- Four of these hold a horizontal strap beam on two aluminium uprights, two jaws gripping each upright from its sides. The beam's height can be changed.
- Datum: the beam's front face, at the beam's mid-height.
- The upright is 30 mm wide and 45 mm deep; its back face is 15 mm ahead of the datum. It is hollow, with side walls 4.7 mm thick, and a slider runs inside it. Its sides are flat, but for a groove 8 mm wide and 0.5 mm deep down the middle of the inner one, and must not be drilled.
- Two 3.5 mm self-tapping screws come through the beam from behind, 13 mm above and below mid-height and 5.8 mm out from the upright's side. They reach 16 mm past its front face.
- The beam is 38 mm high.
- Strap pull goes into the upright through a separate block. The jaws keep the beam from slipping down or coming off backward when the straps are slack.
- Adjusted with a hex key, outdoors. 2,400 a year.

Since the upright can't be drilled, the jaws pinch it. Each has two M4 screws, 25 mm ahead of the beam, whose tips press on the upright's side. Slacken them and the beam can be moved up or down.

The jaw is 56 mm long, so it runs along 41 mm of the upright's 45 mm depth. It is 34 mm high, just inside the beam's outline, and 11 mm thick, giving the M4 threads their length. Two 2.9 mm pilot holes, 17 mm deep, take the beam's self-tapping screws.

At 2,400 a year this is a moulding. PA6-GF30 is stiff enough for a pinching arm and holds a thread. A solid 11 mm block would sink and cool slowly, so pockets enter from both broad faces and leave webs and floors of about 3 mm. Faces are drafted; a side core forms the pilots, and the clamp-screw holes are cored, then tapped.

The part in CadQuery (millimetres):

```python
"""Jaw. One of four that hold the strap beam on the uprights. x runs forward from the beam's front face, y along the height from the beam's middle, z away from the upright; z = 0 is the jaw's inner face, 0.3 off the upright."""

import cadquery as cq

JAW_L = 56
JAW_H = 34
JAW_T = 11
JAW_SCREW_Y = 25
JAW_SCREW_Z = 9.5
JAW_FIX_Z = 13
JAW_PILOT = (2.9, 17)
DRAFT = 1  # on the moulded pieces


def rounded(w, h, r, at=(0, 0)):
    return cq.Sketch().push([at]).rect(w, h).reset().vertices().fillet(r)


wall = 3
inner = cq.Workplane("XY")
outer = cq.Workplane("XY", origin=(0, 0, JAW_T))
back = cq.Workplane("YZ")
depth = JAW_T - wall

part = (
    cq.Workplane("XY")
    .placeSketch(rounded(JAW_L, JAW_H, 1.5, (JAW_L / 2, 0)))
    .extrude(JAW_T, taper=DRAFT / 2)
)

part = (
    part.copyWorkplane(outer)
    .placeSketch(rounded(13, JAW_H - 15, 1, (wall + 6.5, 0)))
    .cutBlind(-depth, taper=DRAFT)
    .copyWorkplane(outer)
    .placeSketch(rounded(12, JAW_H - 2 * wall, 1, (JAW_SCREW_Y + 11, 0)))
    .cutBlind(-depth, taper=DRAFT)
)

part = (
    part.copyWorkplane(inner)
    .placeSketch(rounded(8, 10, 1, (JAW_SCREW_Y - 2, 0)))
    .cutBlind(depth, taper=DRAFT)
    .copyWorkplane(inner)
    .placeSketch(rounded(2.5, JAW_H - 2 * wall, 1, (JAW_PILOT[1] + 2.75, 0)))
    .cutBlind(depth, taper=DRAFT)
    .copyWorkplane(inner)
    .placeSketch(rounded(8, JAW_H - 2 * wall, 1, (JAW_L - wall - 4, 0)))
    .cutBlind(depth, taper=DRAFT)
)

part = (
    part.copyWorkplane(inner)
    .pushPoints([(JAW_SCREW_Y, k * JAW_SCREW_Z) for k in (1, -1)])
    .circle(4 / 2)
    .cutBlind(JAW_T)
    .copyWorkplane(back)
    .pushPoints([(k * JAW_FIX_Z, JAW_T / 2) for k in (1, -1)])
    .circle(JAW_PILOT[0] / 2)
    .cutBlind(JAW_PILOT[1])
)

result = part
```
